Inside a bought steel enclosure, the electrical units of a package lift need a common mounting surface that is assembled on the bench and put in through the door opening, 742 mm wide and 948 mm high. From the enclosure's middle and underside, four bosses tapped M8 stand at 335 mm either side, at heights of 155 and 925 mm; a cable entry and an earth stud below need the space up to 100 mm. It carries three rails, two wiring ducts, an inverter and a braking resistor, about 8 kg in all on fourteen M4 screws that must be driven from the front, and should give a conducting surface; one goes into each of 12 machines a year. The screws come in pairs: 430 mm apart along each rail, 400 mm along each duct, and 210 mm one above the other on the inverter and on the resistor.

Once the plate is on its bosses, nobody can reach behind it, so each unit's screw needs a thread in the plate itself. That sets the thickness: 3 mm gives M4 more than four turns, and is stiff enough for 8 kg between four bolts.

Galvanised DX51D is protected as bought and conducts on its surface, where paint would have to be scraped off for earthing. The laser cuts the outline and holes, and the M4 threads are tapped. There is no further finish.

The plate is 720 mm wide, which passes the 742 mm opening, and runs from 130 to 950 mm in height. That leaves the cable entry and earth stud free below. The bolt holes are 9 mm, and the corners are rounded by 5 mm so they don't catch wires.

The model, in build123d:

```python
"""Backplate."""

from build123d import *

Z = Vector(0, 0, 1)
LEFT, RIGHT = SIDES = (-1, 1)
UPRIGHT = (Align.CENTER, Align.CENTER, Align.MIN)
ACROSS = {"X": Plane.YZ, "Y": Plane.ZX, "Z": Plane.XY}
CLEAR = {4: 4.5, 5: 5.5, 6: 6.6, 8: 9, 10: 11, 12: 13.5, 14: 15.5}  # ISO 273 clearance holes
BACKPLATE_W, BACKPLATE_Z, BACKPLATE_BOLTS = 720, (130, 950), [(side * 335, z) for side in SIDES for z in (155, 925)]
BACKPLATE_T = 3
DIN_X = -115
DINS_Z = (830, 560, 280)
DIN_SCREWS = (-215, 215)
DUCT_X = -100
DUCTS_Z = (705, 400)
DUCT_SCREWS = (-200, 200)
INVERTER_AT = (195, 555)
RESISTOR_AT = (300, 555)
UNIT_SCREWS = (-105, 105)


def drill(d, depth, way, points):
    """Holes from these points along way."""
    if points:
        with Locations(*[Plane(Vector(*p), z_dir=way) for p in points]):
            Cylinder(d / 2, depth, align=UPRIGHT, mode=Mode.SUBTRACT)


def outline(points, radius=0):
    with BuildSketch() as sketch:
        with BuildLine():
            Polyline(*points, close=True)
        make_face()
        if radius:
            fillet(sketch.vertices(), radius)
    return sketch.sketch


def rectangle(x, y, radius=0):
    """A rectangle between two pairs of limits; a single number is a width about the origin."""
    (x0, x1), (y0, y1) = [v if isinstance(v, tuple) else (-v / 2, v / 2) for v in (x, y)]
    return outline([(x0, y0), (x1, y0), (x1, y1), (x0, y1)], radius)


def stock(section, axis, start, end, mode=Mode.ADD):
    """A length of this section along an axis."""
    extrude(ACROSS[axis].offset(start) * section, end - start, dir=ACROSS[axis].z_dir, mode=mode)


def pierce(d, t, points):
    """Holes through a flat plate t thick."""
    drill(d, t, Z, [(x, y, 0) for x, y in points])


BACKPLATE_SCREWS = ([(DIN_X + dx, z) for z in DINS_Z for dx in DIN_SCREWS], [(DUCT_X + dx, z) for z in DUCTS_Z for dx in DUCT_SCREWS],
                    [(x, z + dz) for x, z in (INVERTER_AT, RESISTOR_AT) for dz in UNIT_SCREWS])

with BuildPart() as piece:
    stock(rectangle(BACKPLATE_W, BACKPLATE_Z, 5), "Z", 0, BACKPLATE_T)
    pierce(CLEAR[8], BACKPLATE_T, BACKPLATE_BOLTS)
    pierce(4, BACKPLATE_T, [p for row in BACKPLATE_SCREWS for p in row])

result = piece.part
```
